In a syringe pump a bridge holds the glass syringe above a moving table, and one of these supports stands under each end of it. With the datum on the shelf below, at the middle of the pump, the bridge's underside lies 22 mm up, and each end is bolted down by two M6 screws at x = -27 and 23 mm, 51 mm to the side. The table between the supports is 76.2 mm wide and 20 high and slides along x. The plunger pushes the syringe along x with up to 15 N, 34.3 mm above the shelf, and six supports are needed a year.

Each support is a spacer in compression, so a plain printed PETG block is enough. It prints flat, which puts the layers square to the bolts and makes its two bearing faces parallel.

The height of 22 mm keeps the bridge 2 mm above the table. The width is 23 mm: the inner face then stands 39.5 mm from the middle, 1.4 mm clear of the table's side.

Along the push the block is 70 mm long, with at least 7.7 mm beyond each bolt's axis. Half of the 15 N acts on each block; 7.5 N at 34.3 mm height is 257 N mm, or about 5 N on bolts 50 mm apart, so the bolts' clamping easily holds it. The 6.6 mm holes lie on its centreline, so one block fits either side.

CAD program (build123d, mm):

```python
"""Pump riser. x and z run from the middle of the pump and the shelf's top; y = 0 is the block's own centreline, 51 mm to the side of the pump's middle."""

from build123d import *

CLEAR = {2: 2.4, 2.5: 2.9, 3: 3.4, 4: 4.5, 5: 5.5, 6: 6.6}
WING_X = (-39.3, 30.7)
WING_W = 125
PUMP_RISER_W = 23
PUMP_RISER_H = 22
WING_Y = WING_W / 2 - PUMP_RISER_W / 2
PUMP_BOLT_XS = (-27, 23)
CUT = Mode.SUBTRACT


def span(size, middle=0):
    return middle - size / 2, middle + size / 2


def pad(x, y, z, r=0, mode=Mode.ADD):
    """A pad or pocket between the given limits, its upright corners rounded by r."""
    with BuildSketch(Plane.XY.offset(z[0])) as outline:
        with Locations((sum(x) / 2, sum(y) / 2)):
            RectangleRounded(x[1] - x[0], abs(y[1] - y[0]), r) if r else Rectangle(x[1] - x[0], abs(y[1] - y[0]))
    extrude(outline.sketch, z[1] - z[0], mode=mode)


def rounds(plane, spots, d, length, mode=Mode.ADD):
    """Round bosses on a plane, or holes with mode CUT; a negative length runs against the plane's normal."""
    with BuildSketch(plane) as circles:
        with Locations(*spots):
            Circle(d / 2)
    extrude(circles.sketch, length, dir=plane.z_dir, mode=mode)


def holes(plane, spots, d, depth):
    rounds(plane, spots, d, depth, CUT)


def pump_holes(sides):
    return [(x, side * WING_Y) for x in PUMP_BOLT_XS for side in sides]


with BuildPart() as part:
    pad(WING_X, span(PUMP_RISER_W), (0, PUMP_RISER_H))
    holes(Plane.XY, pump_holes((0,)), CLEAR[6], PUMP_RISER_H)

result = part.part
```
